A lineman opens our pole switch by hooking a ring and pulling down. I need the arm between that ring and the trip shaft, 2,000 a year. Seen from the front, the pull must turn the shaft 20° anticlockwise, up to a stop. The latch needs up to 1.7 N m, and the pull may not exceed 40 N. Jerks of 150 N against the stop must do no harm. The shaft end is 16 mm across, with two flats 12 mm apart and 3.8 mm long, which are level while latched. An M8 bolt with a washer goes into its end. The ring is 4 mm wire bent to 50 mm mean diameter, and it must swing freely. Everything hangs in rain and sun.

The arm reaches 83 mm to the left, so 1.7 N m takes about 20 N at the ring, and 28 N after 20°, where the reach is 61 mm. It first runs nearly level for 34 mm, then drops at 45° to the eye, 51 mm below the shaft.

It is a flat 4 mm plate, laser-cut. The shaft's flats are only 3.8 mm long, so the plate stands 0.2 mm proud and the bolt clamps it. The hole copies the flats with 0.2 mm of play. The bolt's friction carries the torque at first; should it slip, the arm turns about 1° and the flats carry it.

A 150 N jerk gives at most 12.5 N m. Across the shaft hole, where the plate is 28 mm high, that bends it to about 26 MPa. The small flats are loaded harder, which is why I use S355. The arm tapers to 22 mm at the eye. The 13 mm eye lets the 4 mm wire tilt and swing. Paint covers it, except in the shaft hole, which is plugged meanwhile: 0.08 mm on each flat would leave only 0.04 mm of play. The bare hole is greased when the arm goes on.

CAD program (build123d, mm):

```python
"""Trip arm."""

from math import acos, atan2, cos, degrees, dist, radians, sin
from build123d import *

def polar(angle, r, aside=0.0, about=(0, 0)):
    """The point r along a ray and aside of it, anticlockwise."""
    a = radians(angle)
    return about[0] + r * cos(a) - aside * sin(a), about[1] + r * sin(a) + aside * cos(a)


def heading(a, b):
    return degrees(atan2(b[1] - a[1], b[0] - a[0])) % 360


SMALL_SHAFT_D = 16
TRIP_ARM_T = 4
TRIP_ARM_W = 24
TRIP_ARM_KNEE, TRIP_ARM_EYE = (-34, -2), (-83, -51)
FLATS = 12
RING_HOLE = 13


def discs(d, *places, plane=Plane.XY):
    with BuildSketch(plane) as sketch:
        with Locations(*(places or [(0, 0)])):
            Circle(d / 2)
    return sketch.sketch


def flatted(d, w, h, plane=Plane.XY):
    """A circle with flats w and h apart."""
    with BuildSketch(plane) as sketch:
        Circle(d / 2)
        Rectangle(w, h, mode=Mode.INTERSECT)
    return sketch.sketch


def web(*eyes, plane=Plane.XY):
    """The tangent outline round (x, y, radius) eyes, listed anticlockwise."""
    pairs = list(zip(eyes, eyes[1:] + eyes[:1]))
    normals = [heading(a, b) - degrees(acos((a[2] - b[2]) / dist(a[:2], b[:2]))) for a, b in pairs]
    with BuildSketch(plane) as sketch:
        with BuildLine():
            for (a, b), n, following in zip(pairs, normals, normals[1:] + normals[:1]):
                Line(polar(n, a[2], about=a), polar(n, b[2], about=b))
                CenterArc(b[:2], b[2], n, (following - n) % 360)
        make_face()
    return sketch.sketch


r = TRIP_ARM_W / 2
with BuildPart() as arm:
    extrude(web((0, 0, r + 2), (*TRIP_ARM_KNEE, r + 1)), TRIP_ARM_T)
    extrude(web((*TRIP_ARM_KNEE, r + 1), (*TRIP_ARM_EYE, r - 1)), TRIP_ARM_T)
    extrude(discs(RING_HOLE, TRIP_ARM_EYE), TRIP_ARM_T, mode=Mode.SUBTRACT)
    extrude(flatted(SMALL_SHAFT_D + 0.2, 20, FLATS + 0.2), TRIP_ARM_T, mode=Mode.SUBTRACT)

result = arm.part
```
